Corner post of a locking cabinet, on the door side. Datum: the axis of the cabinet's rounded corner, at mid-height; x points to the end wall, y to the doors.

It stands between two plates 946 mm apart, each fixed with M6 screws at (32, 7) and (0, 47). The outside is a 58 mm radius, on which two hinge plates lie. Each has two M4 screws, 11° from the x axis, at heights ±290 ±28. Leaning on an open door puts 13 Nm on each hinge.

The end wall is 2 mm sheet with its outer face at x 56.2; its edge reaches to y 5.4, and it slides in from above. The cargo liner lies on a face at x −8. Shelf supports take M4 screws there at y 25, at seven heights 100 mm apart, 40 N each. A door seal 8 mm wide needs a flat front at y 58, from x −8 to 0. 600 a year, wiped with disinfectant.

All these neighbours run the full height or repeat along it, so one extruded section can serve them. I use aluminium 6063, sawn to 946 mm, tapped in a jig and powder coated.

The section is a hollow quarter round with a flat strip beside it for liner and seal. Its outer wall is 2 mm, and metal is added only where screws bite. By the hinges the wall is about 6 mm thick, which gives an M4 screw eight threads against the 13 Nm. At the shelf screws it is also 6 mm.

A groove 2.7 mm wide and 6 mm deep takes the end wall's edge with 0.7 mm of play for coating and sliding. The hinge screws lie beyond the groove's floor, so they do not break into it.

Two 5 mm ports run through the whole length and are tapped M6 for 14 mm at both ends, so the plates need no brackets.

The part in CadQuery (millimetres):

```python
"""Hinge upright."""

import math

import cadquery as cq

CORNER_X, CORNER_Y = 200, 145
FORMED_T = 3  # wall of the vacuum-formed covers
BAND_Z = 226
DECK_Z = BAND_Z + FORMED_T
DECK_T = 5
DECK_TOP = DECK_Z + DECK_T
BODY_R = 58
BODY_TOP = 1180
PANEL_T = 2
BODY_H = BODY_TOP - DECK_TOP
BAY_X, GROOVE_LIP, GROOVE_DEPTH, GROOVE_PLAY = 192, 1.5, 6, 0.7
PORTS = [(232, 152), (200, 192)]  # screw ports of the uprights
LADDER_Y, LADDER_PITCH, LADDER_STEPS = 170, 100, 7
HINGE_RISE = 290
FIXED_SCREW_ANGLE = 11
FIXED_SCREW_Z = 28


def foot(x=0, y=0):
    """A workplane at the lower end of the upright."""
    return cq.Workplane("XY", origin=(x, y, -BODY_H / 2))


def extrusion():
    """Extruded corner about its corner centre: a groove for the end panel, thick walls for the hinge and the shelf runners, two screw ports."""
    inner = BAY_X - CORNER_X
    (ax, ay), (bx, by) = ports = [(x - CORNER_X, y - CORNER_Y) for x, y in PORTS]
    void = (
        foot().circle(BODY_R - 2).extrude(BODY_H)
        .intersect(foot(inner + 2.5, 2).rect(2 * BODY_R, BODY_R, centered=False).extrude(BODY_H))
        .cut(foot(BODY_R - 7, 0).rect(7, 17, centered=False).extrude(BODY_H))
        .cut(foot(inner, LADDER_Y - CORNER_Y).rect(12, 10).extrude(BODY_H).edges("|Z").fillet(1))
        .cut(foot(ax, 0).slot2D(2 * ay + 11, 11, 90).extrude(BODY_H))
        .cut(foot(inner, by).slot2D(2 * (bx - inner) + 11, 11).extrude(BODY_H))
    )
    void = void.edges("|Z").filter(lambda e: e.Center().y < 2.1).fillet(1)
    middle = BODY_R * math.sqrt(0.5)
    groove_w = PANEL_T + GROOVE_PLAY
    return (
        foot()
        .moveTo(inner, 0)
        .lineTo(BODY_R, 0)
        .threePointArc((middle, middle), (0, BODY_R))
        .lineTo(inner, BODY_R)
        .close()
        .extrude(BODY_H)
        .cut(void)
        .cut(foot(BODY_R - GROOVE_LIP - groove_w, 0).rect(groove_w, GROOVE_DEPTH, centered=False).extrude(BODY_H))
        .cut(foot().pushPoints(ports).circle(2.5).extrude(BODY_H))
    )


LADDER = [(k - LADDER_STEPS // 2) * LADDER_PITCH for k in range(LADDER_STEPS)]
hinged = True

upright = extrusion()
for s in (1, -1):
    upright = upright.cut(
        cq.Workplane("XY", origin=(0, 0, s * BODY_H / 2))
        .pushPoints([(x - CORNER_X, y - CORNER_Y) for x, y in PORTS])
        .circle(3)
        .extrude(14, both=True)
    )
upright = upright.cut(
    cq.Workplane("YZ", origin=(BAY_X - CORNER_X, 0, 0))
    .pushPoints([(LADDER_Y - CORNER_Y, z) for z in LADDER])
    .circle(2)
    .extrude(7)
)
if hinged:
    upright = upright.cut(
        cq.Workplane("YZ", origin=(BODY_R, 0, 0))
        .pushPoints([(0, s * HINGE_RISE + t * FIXED_SCREW_Z) for s in (1, -1) for t in (1, -1)])
        .circle(2)
        .extrude(8, both=True)
        .rotate((0, 0, 0), (0, 0, 1), FIXED_SCREW_ANGLE)
    )

result = upright
```
